Bumper loops run round a hand-guided cart. Each has a lower and an upper rail, and upright posts keep the two apart.

- The rails are steel tubes, 20 mm in diameter with a 2 mm wall. They are level and parallel, with axes 126 mm apart in one upright plane.
- A post stands square between them and is welded to both.
- Kicks and pallet trucks hit the guard; take 500 N across the middle of a post.
- The welds are coated together with the loop, so the joints should leave no open gaps.
- Six posts go on each cart, which makes 240 a year.

Tube suits a post that can be hit from any side. I use 18 × 2 mm S235: slightly narrower than the rail, so the weld has room on the rail's flank, and with the same wall, so both heat alike.

It is sawn to length, then coped on the mill with a 20 mm round at each end to fit the rails closely. The copes stop 6 mm from the rail's axis. This leaves a small blunt land at each tip, where a full cope would run out to a thin edge that burns away in welding. The post is 114 mm long from tip to tip.

As a simply supported beam, 500 N × 106 mm/4 = 13 Nm bends it to 37 MPa.

The part in build123d (millimetres):

```python
"""Guard post. Its x points up, from the lower rail's axis; the rails run along z."""

import math
from build123d import *

TUBE_WALL = 2
GUARD_D = 20
GUARD_BEND = 63
STAY_D = 18


def ring(d, bore, plane=Plane.XY):
    with BuildSketch(plane) as section:
        Circle(d / 2)
        if bore:
            Circle(bore / 2, mode=Mode.SUBTRACT)
    return section.sketch


def cope_tip(d, other):
    """How far from the other tube's axis a cope ends, with a land at its tips."""
    return math.sqrt(other**2 - (d - TUBE_WALL) ** 2) / 2


d = STAY_D
span = 2 * GUARD_BEND
first = GUARD_D
last = GUARD_D

with BuildPart() as tube:
    extrude(ring(d, d - 2 * TUBE_WALL, Plane.YZ.offset(cope_tip(d, first))), amount=span - cope_tip(d, first) - cope_tip(d, last))
    Cylinder(first / 2, 2 * d, mode=Mode.SUBTRACT)
    with Locations((span, 0, 0)):
        Cylinder(last / 2, 2 * d, mode=Mode.SUBTRACT)

result = tube.part
```
